- Links two stainless fittings at the end of a prosthetic arm's control cable, so that the cable can spin and tilt and isn't kinked as the hook turns.
- Datum: the flat joint face of the first fitting, 6 mm in diameter. From it stands an M4.5 × 0.5 plug, 4.2 mm long, with a thread relief over its first 1.1 mm.
- The second fitting has a 3.9 mm ball. Under pull its centre is 6.9 mm from the datum. A 2.2 mm neck leads away from the ball and widens to a 3 mm shank at 10.1 mm.
- The shank must spin freely and tilt 10 degrees each way. It has to be put in from the plug's side.
- Pull: 95 N, thousands of times a month.
- Sweat and dust; clothing brushes past. 200 a year.

Both neighbours are stainless, and stainless rubbing on stainless galls. Brass C360 doesn't, and it turns and taps cleanly. Chrome plating keeps sweat off it.

The barrel is 6 mm in diameter, flush with the first fitting, and 9 mm long, so it ends short of the shank's shoulder. It is worked from one end: a 4 mm bore for the ball, tapped M4.5 × 0.5 for the first 5 mm, and a 3.2 mm mouth at the far end. The ball's seat is the edge where the mouth meets the cone left by the drill; the cone itself is too blunt to touch the ball.

The mouth is a compromise. The 3 mm shank has to pass through it, and the neck must tilt: at 10 degrees the neck reaches 1.49 mm from the axis at the outer edge, inside the mouth's 1.6 mm. Yet the mouth must hold the ball. It overlaps the ball by 0.35 mm all round, but bears on its inner edge alone. The ball slopes there, so 95 N along the axis is 166 N square to its surface, or 16.5 N on each millimetre of the edge. A sharp edge yields under that. So before plating, a hardened punch with a 3.9 mm ball end is pressed in from the plug's side until it leaves a band 0.1 mm wide. The stress is then 165 MPa, about half the brass's yield, and the ball sits only some 0.05 mm further out.

With the plug home, 0.8 mm remains between it and the ball, so nothing binds.

The model, in build123d:

```python
"""Swivel barrel. Z runs along the axis toward the shank; the joint face, the brief's datum, is at z = 8.5."""

import math
from build123d import *

BARREL_D = 6
BARREL_FROM = 8.5
BARREL_TO = 17.5
BARREL_M = 4.5
BARREL_PITCH = 0.5
BARREL_TAP_DEPTH = 5
BARREL_MOUTH = 3.2
SWIVEL_BALL = 3.9
SWIVEL_AT = 15.4


def turned(profile):
    """A body of revolution about Z from corners of radius, z."""
    with BuildPart() as part:
        with BuildSketch(Plane.XZ):
            Polygon(*profile, align=None)
        revolve(axis=Axis.Z)
    return part.part


def drill_point(d, angle=118):
    return d / 2 / math.tan(math.radians(angle / 2))


BARREL_CORE = BARREL_M - BARREL_PITCH
BARREL_NOSE = [(BARREL_D / 2 - 0.6, BARREL_TO), (BARREL_D / 2, BARREL_TO - 0.6)]
BARREL_SEAT = SWIVEL_AT + math.sqrt(SWIVEL_BALL ** 2 - BARREL_MOUTH ** 2) / 2 + 0.03

tapped_to = BARREL_FROM + BARREL_TAP_DEPTH

result = turned([(BARREL_D / 2, BARREL_FROM), *BARREL_NOSE[::-1], (BARREL_MOUTH / 2, BARREL_TO), (BARREL_MOUTH / 2, BARREL_SEAT),
               (BARREL_CORE / 2, BARREL_SEAT - drill_point(BARREL_CORE - BARREL_MOUTH)), (BARREL_CORE / 2, tapped_to),
               (BARREL_M / 2, tapped_to), (BARREL_M / 2, BARREL_FROM)])
```
